A motor's stator is made of twelve separate wound teeth. Something at each end must keep them together as a closed circle while the stator is handled and until a housing is shrunk over it. It then stays in for life.

- Datum: the stator's end face and axis.
- Each tooth has a 1.6 mm hole at radius 34.5, one every 30°.
- Winding formers fill the space inside radius 34.2; at the holes they reach 33.4.
- Each former also has two round bosses, 2.7 across, at radius 33.6 and 6.8° to either side of the hole.
- The housing's bore leaves radius 36.5.
- A circuit board lies 9.8 mm above the end face.
- It must not bridge live parts to the iron; up to about 140 °C.
- Needed: 40,000 a year.

Only a narrow band is free between the winding formers and the housing, radius 34.3 to 36.2, and live wire ends are close by. An insulating moulding in PPS-GF40 fits there and stands the heat. A metal ring would need insulation of its own.

Twelve pegs, 3 mm long, go into the teeth. They are hexagons measuring 1.69 mm over the corners in 1.6 mm holes, so only the corners crush. That gives a grip without a tight moulding tolerance, and the chamfered tips find the holes. A small round pad backs each peg where it meets the ring.

The ring is scalloped round the 24 bosses with 0.1 mm of play. About 1.1 mm of width is left there, so I make it 2.5 mm high for stiffness, far below the board. All pegs point one way, and the mould opens in a straight pull.

The model, in build123d:

```python
"""Retaining ring."""

import functools
import math
from build123d import *

teeth = 12
peg_r, peg_d, peg_len = 34.5, 1.6, 3
peg_crush = 0.09  # the pegs are hexagons, whose corners crush in the round holes
pin_at = (4, 33.4)
pin_boss_r = 1.35
ring_radii, ring_t = (34.3, 36.2), 2.5


def polar(radius, degrees):
    return radius * math.cos(math.radians(degrees)), radius * math.sin(math.radians(degrees))


def coil_pads():
    """(x, y) of the winding formers' 24 round bosses."""
    radius, spread = math.hypot(*pin_at), math.degrees(math.atan2(*pin_at))
    return [polar(radius, 90 + k * 360 / teeth + way * spread) for k in range(teeth) for way in (-1, 1)]


@functools.cache
def make_retaining_ring():
    inner, outer = ring_radii
    with BuildPart() as ring:
        with BuildSketch():
            Circle(outer)
            Circle(inner, mode=Mode.SUBTRACT)
            with PolarLocations(peg_r, teeth):
                Circle(peg_d / 2 + 0.2)
            with Locations(*coil_pads()):
                Circle(pin_boss_r + 0.1, mode=Mode.SUBTRACT)
        extrude(amount=ring_t)
        with BuildSketch():
            with PolarLocations(peg_r, teeth):
                RegularPolygon((peg_d + peg_crush) / 2, 6)
        extrude(amount=-peg_len)
        chamfer(ring.edges().group_by(Axis.Z)[0], 0.25)
    return ring.part


result = make_retaining_ring()
```
